The last gear in a toy spider's drive passes torque to the axle through a clutch, and has to let go at about 37 mN m, when a child forces a leg. It turns on a 4.2 mm sleeve between a clutch disc, taken as zero, and a flange at 6 mm; the disc has six teeth, 0.5 mm high and 1.8 mm wide at the foot with 45° flanks, between radii of 2.7 and 3.7 mm, and a spring 5.4 mm across, 7.2 mm long when free and 1.8 N/mm stiff, must press the gear onto them with nearly 6 N. A 9-tooth pinion of module 0.4, 20° and +0.4 profile shift drives it at 31:9 on 8.0 mm centres, and reaches from −2.6 to 2.7 mm; everything runs in silicone grease, 300,000 sets a year.

Thickness comes from the spring: at 2 mm the gear leaves it 4 mm, so it is pressed by 3.2 mm and gives 5.8 N. When the clutch slips, the gear lifts 0.5 mm to 2.5 mm and is still fully in mesh with the pinion.

It has 31 teeth with −0.4 profile shift, which balances the pinion's +0.4 and keeps the centres at 8.0 mm. At 37 mN m a tooth carries 37 / 6.2 = 6 N. Near the tip, 0.83 mm above a root 0.59 mm thick, that gives 6 × 6 × 0.83 / (2 × 0.59²) = 43 MPa, which acetal, yielding at some 65 MPa, bears for the moments of a slip. Sharp corners at the roots, some 0.02 mm in a mould, would raise this stress 1.6 times by Dolan and Broghamer's formula, to 69 MPa and past the yield. The roots therefore have a radius of 0.1 mm, which raises it only 1.3 times, to 56 MPa, and the pinion's tips, which clear them by 0.14 mm, leave room for it. Moulding forms teeth, bore and clutch notches in one half of the mould, so they stay concentric.

The bore is 4.32 mm, loose enough to slide and turn on the sleeve. Six notches with 45° flanks match the disc's teeth, slightly larger all round so that they seat fully. A ring recess, 0.4 mm deep on the spring's side, takes the gate's stub clear of the spring.

CAD program (FreeCAD, mm):

```python
"""Output gear. X runs along the axle; the clutch disc's face, zero in the brief, lies at X = -1.6."""

import math
import FreeCAD as App
import Part
from FreeCAD import Vector

FAR = 60  # well past the gear in any direction
MODULE, PRESSURE_ANGLE, SHIFT, BACKLASH = 0.4, 20, 0.4, 0.07
OUTPUT_TEETH = 31
ROOT_ROUND = 0.1  # at the teeth's roots, which the pinion's tips clear by 0.14
RUN = 0.12
GEAR_W = 2
BORE_LEAD_IN = 0.2
WEB_RING, RECESS = (2.9, 4.4), 0.4  # the gear is recessed, and gated there
OUTPUT_X = -1.6
DOG_SLEEVE_D = 4.2
DOG_TEETH = 6
DOG_TOOTH_W = 1.8
DOG_TOOTH_H = 0.5
DOG_FLANK = 45
DOG_RING = (2.7, 3.7)

ORIGIN, AXLE = Vector(0, 0, 0), Vector(1, 0, 0)


def face_of(points):
    points = [Vector(*p) for p in points]
    return Part.Face(Part.makePolygon(points + points[:1]))


def around(shape, count):
    """Copies at even steps about X."""
    return [shape.rotated(ORIGIN, AXLE, 360 * k / count) for k in range(count)]


def involute(angle):
    return math.tan(angle) - angle


def half_tooth(teeth, shift, radius):
    """Half the angle that a tooth takes at that radius."""
    alpha = math.radians(PRESSURE_ANGLE)
    base = MODULE * teeth / 2 * math.cos(alpha)
    return (math.pi / 2 + 2 * shift * math.tan(alpha) - BACKLASH / MODULE / 2) / teeth + involute(alpha) - involute(math.acos(min(base / radius, 1)))


def toothed(teeth, shift):
    """The outline of an involute gear, with one tooth on its first axis."""
    pitch = MODULE * teeth / 2
    root, tip = pitch + MODULE * (shift - 1.25), pitch + MODULE * (shift + 1)
    low = pitch * math.cos(math.radians(PRESSURE_ANGLE))
    radii = [low + (tip - low) * t for t in (0, 0.4, 1)]
    at = lambda r, a: Vector(OUTPUT_X, r * math.cos(a), r * math.sin(a))
    foot = half_tooth(teeth, shift, low)
    step = 2 * math.pi / teeth
    edges = []
    for k in range(teeth):
        mid = step * k
        rise, fall = [[at(r, mid + side * half_tooth(teeth, shift, r)) for r in radii] for side in (-1, 1)]
        gap = [fall[0], at(root, mid + foot), at(root, mid + step - foot), at(low, mid + step - foot)]
        edges += [Part.Arc(*rise).toShape(), Part.makeLine(rise[-1], fall[-1]), Part.Arc(*fall[::-1]).toShape()]
        edges += [Part.makeLine(a, b) for a, b in zip(gap, gap[1:])]
    return Part.Face(Part.Wire(edges))


def bore(d, mouth):
    """A bore that runs from its mouth toward +X, with a lead-in at the mouth."""
    profile = face_of([(mouth, 0, 0), (FAR, 0, 0), (FAR, d / 2, 0), (mouth + BORE_LEAD_IN, d / 2, 0), (mouth, d / 2 + BORE_LEAD_IN, 0)])
    return profile.revolve(ORIGIN, AXLE, 360)


def recess(face, depth):
    """The ring that is cored out of a wheel's web, from that face."""
    inner, outer = WEB_RING
    profile = face_of([(face, inner - 0.2, 0), (face + depth, inner, 0), (face + depth, outer - 0.2, 0), (face, outer, 0)])
    return profile.revolve(ORIGIN, AXLE, 360)


def dog_teeth(grow=0.0):
    """The clutch's face teeth, which stand on the dog and sink into the output gear."""
    foot = DOG_TOOTH_W / 2 + grow
    tip = foot - (DOG_TOOTH_H + grow) / math.tan(math.radians(DOG_FLANK))
    x, (inner, outer) = (OUTPUT_X, OUTPUT_X + DOG_TOOTH_H + grow), DOG_RING
    y = inner - 4 * grow
    tooth = face_of([(x[0], y, -foot), (x[0], y, foot), (x[1], y, tip), (x[1], y, -tip)])
    return around(tooth.extrude(Vector(0, outer - inner + 8 * grow, 0)), DOG_TEETH)


def make_output_gear():
    gear = toothed(OUTPUT_TEETH, -SHIFT).extrude(Vector(GEAR_W, 0, 0))
    root = MODULE * (OUTPUT_TEETH / 2 - SHIFT - 1.25)
    corners = [e for e in gear.Edges
               if e.BoundBox.XLength > GEAR_W / 2 and math.hypot(e.CenterOfMass.y, e.CenterOfMass.z) < root + 0.01]
    gear = gear.makeFillet(ROOT_ROUND, corners)
    return gear.cut([bore(DOG_SLEEVE_D + RUN, OUTPUT_X), recess(OUTPUT_X + GEAR_W, -RECESS), *dog_teeth(0.02)])


result = make_output_gear()
Part.show(result)
```
